A servo motor turns the waist of a robot arm through this pinion, which drives a hardened gear of 70 teeth, module 2, on an axis 92 mm away, at up to 4,500 rpm and 18 N m in oil. From the motor's flange, the shaft is 22 mm in diameter and 50 mm long, with a shoulder 5 mm out, a 6 mm key from 18 to 46 mm and an M8 thread in its end, while the gear's 16 mm face lies from 50 to 66 mm; motor and pinion go in together through a 54 mm bore. The build is 40 a year, and the arm's accuracy allows little backlash.

The centre distance settles the teeth: 2 × 92 / 2 − 70 = 22. Their tips measure 48 mm, so the pinion passes the 54 mm bore with 3 mm all round. The face is 18 mm, 1 mm more than the gear on each side.

The gear lies beyond the shaft's end, so the pinion is a sleeve, 62 mm long, that starts at the shaft's shoulder and carries its teeth out in front. An end screw and washer can pull it back against that shoulder. The hub is 36 mm, and the keyway leaves 4.2 mm of steel there and 5.7 mm under the tooth roots.

At 18 N m the tooth force is 18 / 0.022 = 820 N, about 80 MPa of bending over the 16 mm in mesh. Wear matters more, as each tooth works 3.2 times as often as the gear's. So it is hobbed from 16MnCr5 and case-hardened, and the bore is ground afterwards to run true.

The part in build123d (millimetres):

```python
"""Waist pinion. z = 0 is its toothed end, 67 mm out from the motor's flange; z runs back toward the motor."""

import math
from collections import namedtuple
from build123d import *

def polar(r, angle):
    return r * math.cos(math.radians(angle)), r * math.sin(math.radians(angle))


FLAT = Plane.XY
Motor = namedtuple("Motor", "frame corner flange length cap cap_l pilot pcd screw shaft shaft_l end_screw")
BIG_MOTOR = Motor(126, 168, 12, 152, 116, 38, 110, 145, 8, 22, 50, 8)
KEY = 6
KEYWAY = 2.8
MODULE = 2
PINION_TEETH = 22
BACKLASH = 0.12
PINION_L, PINION_FACE, PINION_HUB = 67, 18, 36
PINION = [(BIG_MOTOR.shaft / 2, 0, 0.5), (MODULE * (PINION_TEETH + 2) / 2, 0, 0.5), (MODULE * (PINION_TEETH + 2) / 2, PINION_FACE, 0.5), (PINION_HUB / 2, PINION_FACE), (PINION_HUB / 2, PINION_L - 5, 1), (BIG_MOTOR.shaft / 2, PINION_L - 5, 0.5)]


def outline(points):
    """A face through the corners (x, y), or (x, y, radius) where one is rounded."""
    edges, spots = [], []
    for before, (x, y, *r), after in zip([points[-1], *points], points, [*points[1:], points[0]]):
        here = Vector(x, y)
        a, b = (Vector(*before[:2]) - here).normalized(), (Vector(*after[:2]) - here).normalized()
        half = math.radians(a.get_angle(b)) / 2
        back = r[0] / math.tan(half) if r else 0
        spots.append((here + a * back, here + (a + b).normalized() * (r[0] / math.sin(half) - r[0]) if r else None, here + b * back))
    for (start, middle, end), following in zip(spots, [*spots[1:], spots[0]]):
        if middle is not None:
            edges.append(Edge.make_three_point_arc(start, middle, end))
        if (following[0] - end).length > 1e-6:
            edges.append(Edge.make_line(end, following[0]))
    face = Face(Wire(edges))
    return face if face.normal_at().Z > 0 else -face


def oblong(w, h, r=0, at=(0, 0)):
    return outline([(at[0] + i * w / 2, at[1] + j * h / 2, *[r] * bool(r)) for i, j in ((-1, -1), (1, -1), (1, 1), (-1, 1))])


def chamfered(profile):
    """The corners of a turned profile; (r, z, c) is cut back by c."""
    points = []
    for before, (r, z, *c), after in zip([profile[-1], *profile], profile, [*profile[1:], profile[0]]):
        for other in (before, after) if c else ((r + 1, z),):
            part = sum(c) / math.dist(other[:2], (r, z))
            points.append((r + (other[0] - r) * part, z + (other[1] - z) * part))
    return points


def lathe(profile, plane=FLAT):
    """A solid of revolution about the plane's z."""
    return plane * Solid.revolve(Face(Wire.make_polygon([(r, 0, z) for r, z in chamfered(profile)])), 360, Axis.Z)


def rod(d, z0, z1, plane=FLAT, at=(0, 0)):
    return Solid.make_cylinder(d / 2, abs(z1 - z0), Plane(plane.from_local_coords((*at, min(z0, z1))), plane.x_dir, plane.z_dir))


def prism(face, z0, z1, plane=FLAT):
    return plane.offset(z0) * Solid.extrude(face, (0, 0, z1 - z0))


def gear_face(teeth, module, backlash):
    """Involute teeth of 20 degrees, with a tooth on +x."""
    pitch, involute = module * teeth / 2, lambda r: math.degrees(math.tan(a := math.acos(min(base / r, 1))) - a)
    base, root, tip = pitch * math.cos(math.radians(20)), pitch - 1.25 * module, pitch + module
    half = lambda r: 90 / teeth - math.degrees(backlash / 2 / pitch) + involute(pitch) - involute(r)
    low, edges = max(base, root), []
    for k in range(teeth):
        at = lambda r, side, k=k: polar(r, 360 * k / teeth + side * half(r))
        rise = lambda side: [Edge.make_three_point_arc(at(low, side), at((2 * low + tip) / 3, side), at(tip, side))] + ([Edge.make_line(at(root, side), at(low, side))] if root < low else [])
        edges += [*rise(-1), Edge.make_three_point_arc(at(tip, -1), at(tip, 0), at(tip, 1)), *rise(1), Edge.make_line(at(root, 1), at(root, -1, k + 1))]
    return Face(Wire(edges))


with BuildPart() as pinion:
    extrude(gear_face(PINION_TEETH, MODULE, BACKLASH), PINION_FACE)
    add(rod(PINION_HUB, PINION_FACE, PINION_L))
    add(lathe(PINION), mode=Mode.INTERSECT)
    add(prism(oblong(8, KEY, 0, (BIG_MOTOR.shaft / 2 + KEYWAY - 4, 0)), 0, PINION_L), mode=Mode.SUBTRACT)  # DIN 6885 keyway

result = pinion.part
```
